A final filter in an air shower is clamped against a 1.2 mm steel sheet. Along the filter's top edge that sheet must be kept flat, or the gasket will leak between the clamps.

- Datum: filter middle, on the back of the sheet; x along the filter, y up.
- The filter is 760 mm wide. Two clamps pull on its top edge, at x ±220, y 323. Their studs have flush heads.
- The gasket must be pressed from 6 to 4 mm along the whole edge.
- Free height on the sheet: from y 291, where the upright side ribs end, to y 360, where the sheet folds back.
- The side ribs' outer edges are at x ±428.
- The outer wall is 78.8 mm behind the sheet. Air to the filter flows in this space.
- The air has 1000 Pa before the filter and 400 Pa after it. It pushes the filter off the sheet with 600 Pa × 0.76 × 0.61 m = 278 N.
- Two per cabin, 800 a year.

With clamps 440 mm apart, the bare sheet would bow between them and ease the gasket. It needs depth, and little weight.

I fold a hat section from 1 mm DC01: 30 mm wide, 15 mm high, with a 15 mm lip on each side. Its I is about 3300 mm⁴. A 60 mm band of the 1.2 mm sheet has 60 × 1.2³/12 = 9 mm⁴, so nearly all the stiffness comes from the rib. At 15 mm high it takes less than a fifth of the 78.8 mm that the air has.

Over its lips the rib is 60 mm wide, which fits the 69 mm of free height. Centred on the clamps' line, it backs the sheet where they pull. The lips lie flat for spot welding.

The length of 856 mm carries it past both ends of the filter to the outer edges of the side ribs, so the corners are backed too.

It is laser cut, bent four times and powder coated with the box.

The model, in OpenSCAD:

```openscad
// Seat top rib. The ribs lie behind the clamps, and keep the seat flat under the gasket.
// Origin: middle of the rib, on the face of its lips; this is x 0, y 323 from the brief's datum. z points away from the sheet.

$fn = 96;

T_SKIN = 1;
RIB_W = 30;
RIB_H = 15;
RIB_LIP = 15;
HEPA_W = 760;
CLAMP_OUT = 18;
SEAT_TOP_RIB_L = HEPA_W + 2 * (CLAMP_OUT + RIB_LIP) + RIB_W;

// The space under a hat channel, with bends of inside radius t.
module under_hat(width, height, lip, t) {
    x = width / 2 - t;
    base = width + 2 * lip + 20 * t;
    depth = 10 * t;
    offset(r = t) offset(delta = -t)
        offset(r = -2 * t) offset(delta = 2 * t)
            union() {
                translate([-x, -depth]) square([2 * x, depth + height - t]);
                translate([-base / 2, -depth]) square([base, depth]);
            }
}

// Section of a hat channel with its lips on y = 0.
module hat(width, height, lip, t) {
    intersection() {
        difference() {
            offset(r = t) under_hat(width, height, lip, t);
            under_hat(width, height, lip, t);
        }
        translate([-width / 2 - lip, -t]) square([width + 2 * lip, height + 2 * t]);
    }
}

module rib(length) {
    rotate([90, 0, 90])
        linear_extrude(length, center = true)
            hat(RIB_W, RIB_H, RIB_LIP, T_SKIN);
}

rib(SEAT_TOP_RIB_L);
```
